- Last gear of a brush roller's drive; the roller plugs into it and can be pulled out for cleaning.
- Datum: gear axis and the gear case's floor; positive is into the case.
- Mates with a nylon pinion of 15 teeth, module 0.7, shift +0.2, at 16.8 mm centres; ratio 2.2:1. Its teeth run from 0.3 to 7 mm.
- Above that pinion a wheel of 18 mm radius turns from 7 mm upward and passes over this gear's axis.
- Bearing 6801 (12 x 21 x 5 mm) from -5 to 0; its inner ring is 14.9 mm across.
- Roller's peg: 7 mm square with rounded corners, straight up to -2, then a tapered nose to +4.
- 0.06 N m at 1,200 rpm, 0.14 N m at a jam.
- Grease inside the case; dust and hair on the roller's side.
- One per robot, 100,000 robots a year.

The ratio sets 33 teeth, with a shift of -0.2 to suit the pinion. Acetal runs quietly against nylon and holds its size in damp air. At a jam the teeth carry 0.14/0.01155 = 12 N over 6 mm of width, about 10 MPa.

Because a larger wheel sweeps across the axis at 7 mm, the gear ends at 6.5 mm and has no outer journal. All its support is one hub, 12.09 mm across, pressed into the bearing. A 14 mm shoulder touches only the inner ring.

The square socket is 7.4 mm wide, so the peg goes in with 0.2 mm a side, and grips 3 mm of its straight part. It is 9.5 mm deep and closed at the end by 2 mm, so grease stays in the case and dust stays out. A ring-shaped recess between hub and rim evens out the wall and limits sink marks.

CAD program (build123d, mm):

```python
"""Roller gear. Its hub runs in a 6801 bearing and takes the roller's square peg."""

import math
from build123d import *

DRAFT, TALL_DRAFT = 1, 0.6  # upright walls lean by so much
PLAY = 0.2  # running clearance
SEAT = 0.09  # interference of a bearing ring
ROLLER_WHEEL = (33, 0.7, -0.2)


def polar(radius, angle, centre=(0, 0)):
    return centre[0] + radius * math.cos(math.radians(angle)), centre[1] + radius * math.sin(math.radians(angle))


PEG = 7


def level(z):
    return Plane.XY.offset(z)


def drafted(amount, sketch=None, angle=DRAFT, way=(0, 0, 1), mode=Mode.ADD):
    """Extrudes a sketch along way, or against it, so that it narrows by the draft as it goes."""
    pull, solids = Vector(way) * math.copysign(1, amount), []
    for solid in extrude(sketch, abs(amount), dir=pull, mode=Mode.PRIVATE).solids():
        root, *sides, _ = solid.faces().sort_by(Axis((0, 0, 0), pull))
        solids.append(solid.draft(sides, Plane(root.center(), z_dir=pull), angle) if angle else solid)
    add(solids, mode=mode)


def posts(spots, d, root, tip, angle=DRAFT, mode=Mode.ADD):
    """Round bosses or pockets, d across at the root."""
    with BuildSketch(level(root)) as sketch:
        with Locations(*spots):
            Circle(d / 2)
    drafted(tip - root, sketch.sketch, angle, mode=mode)


def blocks(boxes, root, tip, radius=0, angle=DRAFT, mode=Mode.ADD):
    """Ribs, pads or pockets on rectangles (x0, x1, y0, y1)."""
    with BuildSketch(level(root)) as sketch:
        for x0, x1, y0, y1 in boxes:
            with Locations(((x0 + x1) / 2, (y0 + y1) / 2)):
                RectangleRounded(abs(x1 - x0), abs(y1 - y0), radius) if radius else Rectangle(abs(x1 - x0), abs(y1 - y0))
    drafted(tip - root, sketch.sketch, angle, mode=mode)


def pockets(boxes, mouth, end, radius=0, angle=DRAFT):
    blocks(boxes, mouth, end, radius, angle, Mode.SUBTRACT)


def tip_radius(gear):
    teeth, module, shift = gear
    return module * (teeth / 2 + 1 + shift)


def gear_teeth(gear):
    """Involute teeth of 20 degrees, each 0.1 module thin for backlash; one tooth points along +X."""
    teeth, module, shift = gear
    pressure, tip = math.radians(20), tip_radius(gear)
    base, root = teeth * module / 2 * math.cos(pressure), tip - 2.25 * module
    involute = lambda a: math.tan(a) - a
    half = lambda r: math.degrees((math.pi / 2 + 2 * shift * math.tan(pressure) - 0.1) / teeth + involute(pressure) - involute(math.acos(min(base / r, 1))))
    flank = [(r, half(r)) for r in (root, (max(base, root) + tip) / 2 - 0.2 * module, tip)]
    with BuildSketch() as sketch:
        with BuildLine():
            edges = []
            for k in range(teeth):
                at = 360 * k / teeth
                rise, fall = [polar(r, at - a) for r, a in flank], [polar(r, at + a) for r, a in reversed(flank)]
                edges += [Edge.make_three_point_arc(*rise), Edge.make_line(rise[-1], fall[0]), Edge.make_three_point_arc(*fall), Edge.make_line(fall[-1], polar(root, at + 360 / teeth - flank[0][1]))]
            add(edges)
        make_face()
    return sketch.sketch


def toothed(gear, z0, z1):
    extrude(level(z0) * gear_teeth(gear), z1 - z0, dir=(0, 0, 1))


def recess(inner, outer, mouth, floor):
    """Cores a wheel out between its hub and its rim."""
    with BuildSketch(level(mouth)) as ring:
        Circle(outer)
        Circle(inner, mode=Mode.SUBTRACT)
    drafted(floor - mouth, ring.sketch, 3, mode=Mode.SUBTRACT)


AXIS = [(0, 0)]

with BuildPart() as gear:
    toothed(ROLLER_WHEEL, 0.5, 6.5)
    recess(5.8, tip_radius(ROLLER_WHEEL) - 3.2, 6.5, 2.7)
    posts(AXIS, 14, 0.5, 0)
    posts(AXIS, 12 + SEAT, 0, -5, 0)
    pockets([(-PEG / 2 - PLAY, PEG / 2 + PLAY, -PEG / 2 - PLAY, PEG / 2 + PLAY)], -5, 4.5, 1.2, TALL_DRAFT)

result = gear.part
```
